- Job: the level plate of a driverless floor scrubber. It joins the running gear below to the tower above. 300 a year.
- Datum: midway between the two scrub motors; x rearward, y right.
- Beneath, joined for good: mild steel rails at y ±187 to ±192, cross members at x -205 and 145; the castor's bridge, with outer faces at y ±64.5 from x -345 to -205; and stays for the skirts, two of them at x -85 with inner faces at y ±281.
- Passing through: two motors, 90 mm across, at (0, ±126), which rise and drift 3 mm fore and aft; an actuator fitted from below, x -62 to 20, 40 wide; two lift ears with their pin at (0, 0), 31 long, 53 wide; a 38 mm exhaust hose at (-57, 51).
- Tower feet: M6 at x -125, -85, 135, 175, y ±275, bringing 1,100 N.
- Battery table: M6 at x 137.5 and 255, y ±213.
- Blower: three M5 at 82 mm round (-178, 0), with cooling air through its middle.
- Small electrical units: M4.
- Side brushes' brackets, beneath: M5 screws from above at x -200, y ±203 and ±223.
- Water filter, beneath: M4 screws from above at x -28 and 32, y -240, with its two 9 mm hose tails passing up at x -12 and 16. The valve's 9 mm tail passes down at (-88, -50).
- Covers: eight brackets on top, held by M5 screws from above, and four held by M5 screws from below, with play to set the seams.
- Cables: 32 mm grommets at (-262, ±130), (76, 162) and (82, ±42).
- Room: a rounded shell, x -364 to 346, y ±303.
- Splashed with water.

Everything in this machine hangs from or stands on one plate, so its holes have to agree with each other. I laser-cut them in one flat sheet of 4 mm mild steel, which also welds readily to the rails and is powder coated with them against splashes. The holes for pressed-in nuts are then drilled to size.

The plate is 680 x 576 mm with corners of R135, to follow the rounded shell. The motors get 108 mm holes, set 4 mm forward. At the rearmost point of their drift about 2 mm is left. A 94 x 48 mm window lets the actuator come up from below, and a 36 x 60 mm notch across it clears the lift ears and their pin.

Small units screw into M4 threads cut in the plate: 4 mm gives nearly six turns. An M6 thread would have only four, so the tower feet and battery table use self-clinching nuts in 8.7 mm holes, and the blower has M5 ones.

The welds beneath are fillets 4 mm wide, so along the rails' outer sides they leave gaps: from x 45 to 105 on the right, where two M4 threads lie 1 mm from the rail, and ahead of x -185 on both, where the side brushes' brackets come within 2 mm. The inner welds run on there. The castor bridge's outer welds stop at x -230, because the blower's nuts at x -219 lie 2 mm from it. The stays at x -85 get no weld inside from x -95 to -75, where the tower feet's nuts come within 1 mm. The stays at x 206 get none inside ahead of x 190, as two more of those nuts lie 2 mm off. The front cross member's rear weld breaks from y -15 to 15, where the blower's air hole comes within 2 mm. The program models no welds, so a comment in it lists these gaps and stops for the welding drawing.

The model, in CadQuery:

```python
"""Chassis deck. Z counts from the floor: the plate lies at 200 to 204."""

import math
import cadquery as cq

TOWER = ((90, -341, 333, 295, 5.2, 6), (240, -342, 328, 291, 5.2, 6), (390, -342, 321, 284, 4.7, 5.6),
         (540, -335, 306, 271, 3.9, 5.4), (690, -324, 293, 255, 3.1, 5.4), (820, -314, 278, 239, 2.9, 5.6),
         (910, -305, 266, 226, 2.8, 5.8), (970, -297, 250, 215, 2.6, 5.4), (1015, -291, 245, 207, 2.5, 5.2),
         (1040, -275, 240, 201, 2.5, 5), (1056, -236, 165, 190, 2.5, 3.6), (1070, -192, 75, 170, 2.5, 2.9),
         (1077, -132, 10, 100, 2.2, 2.2), (1079, -72, -32, 25, 2, 2), (1079, -20, -68, -40, 2, 2))
SKIRT_PLAN = (-367, 349, 306, 5.1, 6)
SKIRT = (*((z, *SKIRT_PLAN) for z in (-135, -60, 15, 90, 160, 190, 202, 211)),
         (220, -357, 339, 298, 4.9, 6), (229, -345, 330, 292, 4.9, 6), *((z, -342, 328, 290, 4.9, 6) for z in (240, 255, 275, 300)))
SIDE_BOW = 0.025                          # the sides are slightly crowned in plan
WALL = 3
GLUE = 0.1                                # bond line behind a cover
CLEAR = {3: 3.4, 4: 4.5, 5: 5.5, 6: 6.6, 8: 9}        # clearance hole for each screw
CLINCH = {4: 5.4, 5: 6.4, 6: 8.7}                     # hole for each self-clinching nut
BRACKET_W = 30
DECK_TOP, DECK_T, DECK_FRONT, DECK_REAR, DECK_HALF, DECK_R = 204, 4, -350, 330, 288, 135
DECK_UNDER = DECK_TOP - DECK_T
PLATE = 5                                 # rails, ears, links and yoke
SWEEP_X = -252
SWEEP_Y = 213
PIN_PLAY = 0.9
DISC_Y = 126
LIFT_EAR_GAP = 35
HEAD_PIN_GRIP = 2 * PLATE + LIFT_EAR_GAP + PIN_PLAY
FRAME_SPAN = (-140, 190)
FRAME_FOOT_Y = 255
FRAME_MID = sum(FRAME_SPAN) / 2
HOSE_D = 38
BLOWER_X = -178
BLOWER_FEET_R = 82
EXHAUST_AT = (-57, 51)
FILTER_AT = (2, -240)
FILTER_TAILS = 28
FILTER_PITCH = 60
BATTERY = (175, 380, 165)
BATTERY_X = 205
BATTERY_FRONT = BATTERY_X - BATTERY[0] / 2
TRAY_HALF = 224
PUMP_AT, VALVE_AT, DRIVER_AT, CONTACTOR_AT, FUSE_AT, GUARD_AT, LIDAR_X = (-150, -140), (-88, -50), (-150, 135), (82, 100), (82, -100), (-15, 215), -298
MOTOR_FUSE_AT, LOGIC_FUSE_AT = (55, 225), (92, 225)
FRONT_DROP_AT, FRONT_DROP_SPLAY, REAR_DROP_AT, REAR_DROP_SPLAY = (-277, 170), 3, (298, 165), 10
DECK_GROMMETS = ((-262, -130), (-262, 130), (76, 162), (82, -42), (82, 42))
GROMMET_HOLE = (32, 64, 50)
UP = cq.Vector(0, 0, 1)
SIDES = (-1, 1)


def plan(rows, s):
    """The section at s, on the cubic B-spline that the rows control."""
    k = max(min(int(s), len(rows) - 4), 0)
    t = s - k
    weights = ((1 - t) ** 3, 3 * t ** 3 - 6 * t * t + 4, -3 * t ** 3 + 3 * t * t + 3 * t + 1, t ** 3)
    return [sum(w * v for w, v in zip(weights, column)) / 6 for column in zip(*rows[k:k + 4])]


def skin_point(rows, s, angle):
    """The point of the section s at that angle from the rear."""
    z, front, rear, half, full_front, full_rear = plan(rows, s)
    c, n = math.cos(angle), math.sin(angle)
    full = full_front if c < 0 else full_rear
    reach = (abs(c) ** full + abs(n) ** full) ** (-1 / full)
    x, y = (front + rear) / 2 + (rear - front) / 2 * reach * c, half * reach * n * (1 - SIDE_BOW * (reach * c) ** 2)
    return cq.Vector(x, y, z)


def skin_normal(rows, s, angle, step=1e-3):
    around = skin_point(rows, s, angle + step) - skin_point(rows, s, angle - step)
    return around.cross(skin_point(rows, s + step, angle) - skin_point(rows, s - step, angle)).normalized()


def last_true(test, low, high):
    for _ in range(36):
        middle = (low + high) / 2
        low, high = (middle, high) if test(middle) else (low, middle)
    return low


def level(rows, z):
    return last_true(lambda s: plan(rows, s)[0] < z, -1, len(rows) - 3)


def on_skin(start, way, inset=0.0, rows=TOWER):
    """The tangent plane where a line from start leaves the skin, sunk by inset: z points out, x lies level."""
    def polar(point):
        s = level(rows, point.z)
        _, front, rear, half, _, _ = plan(rows, s)
        along = (2 * point.x - front - rear) / (rear - front)
        return s, math.atan2(point.y / half / (1 - SIDE_BOW * along ** 2), along)

    def inside(point):
        s, angle = polar(point)
        centre = cq.Vector(sum(plan(rows, s)[1:3]) / 2, 0, point.z)
        return point.z < plan(rows, len(rows) - 3)[0] and (point - centre).Length < (skin_point(rows, s, angle) - centre).Length

    start, way = cq.Vector(start), cq.Vector(way)
    s, angle = polar(start + way * last_true(lambda t: inside(start + way * t), 0, 800))
    normal = skin_normal(rows, s, angle)
    return cq.Plane(skin_point(rows, s, angle) - normal * inset, UP.cross(normal), normal)


def on_side(x, z, side, rows=TOWER):
    return on_skin((x, 0, z), (0, side, 0), rows=rows)


def on_end(y, z, end, rows=TOWER):
    return on_skin((0, y, z), (end, 0, 0), rows=rows)


def seated(plane, width, height, rows=TOWER, gap=GLUE / 2):
    """The plane moved until a pad of that size lies one gap under the cover."""
    spots = [(u * width / 2, v * height / 2, -20) for u in (*SIDES, -0.6, 0.6) for v in SIDES]
    corners = [on_skin(plane.toWorldCoords(spot), plane.zDir, WALL + gap, rows).origin for spot in spots]
    shift = min((corner - plane.origin).dot(plane.zDir) for corner in corners)
    return cq.Plane(plane.origin + plane.zDir * shift, plane.xDir, plane.zDir)


def bracket_place(skin, lean, height, rows=TOWER, width=BRACKET_W):
    """The heel of an angle bracket whose leg lies against the cover; x points out."""
    out, tilt = cq.Vector(skin.zDir.x, skin.zDir.y, 0).normalized(), math.radians(lean)
    pad = seated(cq.Plane(skin.origin, skin.xDir, out * math.cos(tilt) + UP * math.sin(tilt)), width, 22, rows)
    return cq.Location(cq.Plane(pad.origin + (out * math.tan(tilt) - UP) * (pad.origin.z - height), out, UP))


def on_bracket(place, x, y=0):
    """The point x, y of a bracket, in the plan of the deck."""
    return (place * cq.Location((x, y, 0))).toTuple()[0][:2]


PANEL_PAD_Z = 46
PANEL_LEAN = 2
SKIRT_REACH = 37
STOP_REACH = 15
BUMPER_BRACKETS = [bracket_place(p, 0, DECK_TOP, SKIRT) for s in SIDES for p in (on_end(s * 125, 186, -1, rows=SKIRT), on_side(-210, 186, s, rows=SKIRT))]
TAIL_BRACKETS = [bracket_place(p, 0, DECK_TOP, SKIRT) for s in SIDES for p in (on_end(s * 60, 186, 1, rows=SKIRT), on_side(214, 186, s, rows=SKIRT))]
SKIRT_BRACKETS = BUMPER_BRACKETS + TAIL_BRACKETS
PANEL_BRACKETS = [bracket_place(on_side(x, DECK_TOP + PANEL_PAD_Z, s), PANEL_LEAN, DECK_TOP) for s in SIDES for x in (-50, 55)]
SKIRT_SCREWS = [on_bracket(p, -SKIRT_REACH) for p in SKIRT_BRACKETS]
PANEL_FOOT_SCREWS = [on_bracket(p, -STOP_REACH) for p in PANEL_BRACKETS]
SWEEP_BRACKET_HOLES = [(SWEEP_X + 52, s * SWEEP_Y + v * 10) for s in SIDES for v in SIDES]
DISCS = [(0, s * DISC_Y) for s in SIDES]
FRAME_FEET = [(FRAME_MID + u * x, s * (FRAME_FOOT_Y + 20)) for s in SIDES for u in SIDES for x in (110, 150)]
BATTERY_SCREWS = [(x, s * (TRAY_HALF - 11)) for x in (BATTERY_X + 50, BATTERY_FRONT + 20) for s in SIDES]
FILTER_PORTS = [(FILTER_AT[0] + s * FILTER_TAILS / 2, FILTER_AT[1]) for s in SIDES]
FILTER_HOLES = [(FILTER_AT[0] + s * FILTER_PITCH / 2, FILTER_AT[1]) for s in SIDES]
BLOWER_MOUNTS = [(BLOWER_X + BLOWER_FEET_R * math.cos(a), BLOWER_FEET_R * math.sin(a)) for a in (2 * math.pi * k / 3 for k in range(3))]
UNIT_FEET = {"pump": (PUMP_AT, (0, 32)), "valve": (VALVE_AT, (0, 22)), "driver": (DRIVER_AT, (70, 0)), "contactor": (CONTACTOR_AT, (0, 28)),
             "fuse": (FUSE_AT, (0, 30)), "guard": (GUARD_AT, (44, 0)), "lidar": ((LIDAR_X, 0), (0, 45)),
             "motor fuse": (MOTOR_FUSE_AT, (0, 30)), "logic fuse": (LOGIC_FUSE_AT, (0, 30))}
UNIT_SCREWS = [(x + s * u, y + s * v) for (x, y), (u, v) in UNIT_FEET.values() for s in SIDES]
DROP_BRACKETS = [cq.Location((x, s * y, 0), (0, 0, 1), 180 + s * splay)
                 for (x, y), splay in ((FRONT_DROP_AT, -FRONT_DROP_SPLAY), (REAR_DROP_AT, REAR_DROP_SPLAY)) for s in SIDES]
DROP_SCREWS = [on_bracket(bracket, -15, s * 8) for bracket in DROP_BRACKETS for s in SIDES]

# head actuator
actuator_window = cq.Workplane(origin=(-21, 0, DECK_UNDER)).rect(94, 48).extrude(DECK_T).edges("|Z").fillet(8)
# the lift ears and their pin
ear_window = cq.Workplane(origin=(0, 0, DECK_UNDER)).rect(36, HEAD_PIN_GRIP + 14).extrude(DECK_T).edges("|Z").fillet(4)

# For the welding drawing: the 4 mm fillets beneath leave out
# - rails, outer sides: x 45 to 105 on the right, and ahead of x -185 on both
# - castor bridge, outer sides: behind x -230
# - stays, inner sides: x -95 to -75 on those at x -85, and ahead of x 190 on those at x 206
# - front cross member, rear side: y -15 to 15
result = (
    cq.Workplane(origin=(0, 0, DECK_TOP))
    .moveTo((DECK_FRONT + DECK_REAR) / 2, 0)
    .rect(DECK_REAR - DECK_FRONT, 2 * DECK_HALF)
    .extrude(-DECK_T)
    .edges("|Z").fillet(DECK_R)
    # the scrub motors rise through the deck, on the arc of the links
    .pushPoints([(x - 4, y) for x, y in DISCS]).hole(2 * 54)
    .cut(actuator_window)
    .cut(ear_window)
    .pushPoints(DECK_GROMMETS).hole(GROMMET_HOLE[0])
    # cooling air for the blower's motor, and its exhaust hose
    .pushPoints([(BLOWER_X, 0), EXHAUST_AT]).hole(HOSE_D + 2)
    .pushPoints([VALVE_AT, *FILTER_PORTS]).hole(16)
    .pushPoints(FRAME_FEET + BATTERY_SCREWS).hole(CLINCH[6])
    .pushPoints(SKIRT_SCREWS + BLOWER_MOUNTS).hole(CLINCH[5])
    .pushPoints(UNIT_SCREWS + DROP_SCREWS).hole(4)
    .pushPoints(SWEEP_BRACKET_HOLES).hole(CLEAR[5])
    .pushPoints(FILTER_HOLES).hole(CLEAR[4])
    .pushPoints(PANEL_FOOT_SCREWS).hole(CLEAR[6])  # wide, so that the seams can be set
)
```
